Around the mouth of a top-loading steam autoclave runs a ring that seats the lid's gasket and holds the lid down against 50 kN of thrust at 2.7 bar. With its top face as datum, a chamber shell of 454 mm bore and 3 mm wall joins it from below; four lugs, 42 mm wide and set on the diagonals, lie against its outside at radius 257 mm, and each is pulled up with 12.5 kN at radius 263.5 mm; at the rear a hinge plate 110 mm wide and 15 mm thick meets the same outside, flush with the top. The silicone gasket has a foot 13.4 mm wide and 6.8 mm deep at a mean radius of 248.5 mm, which must be gripped, and a lip that reaches in to radius 231 mm above a flat face, while a rubber deck seal grips the outside 4.5 to 7.5 mm down; it meets steam at 138 °C and spilt media, and 300 are made a year.

The lugs pull 35 mm outside the shell's wall, so they try to roll the ring inside out. That sets its height. At 40 mm the stress at the groove is 50,000 × 35 / 2π / 6,130 = 45 MPa; at 20 mm it would be about 200 MPa, above 316L's hot yield of about 155. The full height also gives each lug 40 mm of weld on either side.

The gasket's groove is 11 mm wide and 10 mm deep, from radius 243 to 254 mm. It squeezes the foot by 1.2 mm on each side and is 83 % full, which leaves the rubber room to move. Inside it a flat land 16 mm wide lies under the lip; outside it a 3 mm wall remains.

The ring is turned from a rolled 316L ring to 514 mm outside and 454 mm bore. Welding on lugs and shell distorts it, so 1 mm is left on the top face and machined off afterwards. The groove is cut only then, in the same setting, because the welds of the lugs and the hinge plate would warp its 3 mm outer wall. Electropolishing comes last.

CAD program (OpenSCAD, mm):

```openscad
// Flange.

$fn = 360;

BORE = 454;
R_IN = BORE / 2;
FLANGE_D = 514;
FLANGE_H = 40;
GROOVE_IN = 243;
GROOVE_OUT = 254;
GROOVE_DEEP = 10;
eps = 1;

GROOVE = [
    [GROOVE_IN, eps],
    [GROOVE_IN, -GROOVE_DEEP],
    [GROOVE_OUT, -GROOVE_DEEP],
    [GROOVE_OUT, eps]
];

// A solid about z from its outline of (r, z).
module turned(outline) {
    rotate_extrude()
        polygon(outline);
}

module flange() {
    difference() {
        translate([0, 0, -FLANGE_H])
            cylinder(h = FLANGE_H, d = FLANGE_D);
        translate([0, 0, -FLANGE_H - eps])
            cylinder(h = FLANGE_H + 2 * eps, r = R_IN);
        turned(GROOVE);
    }
}

flange();
```
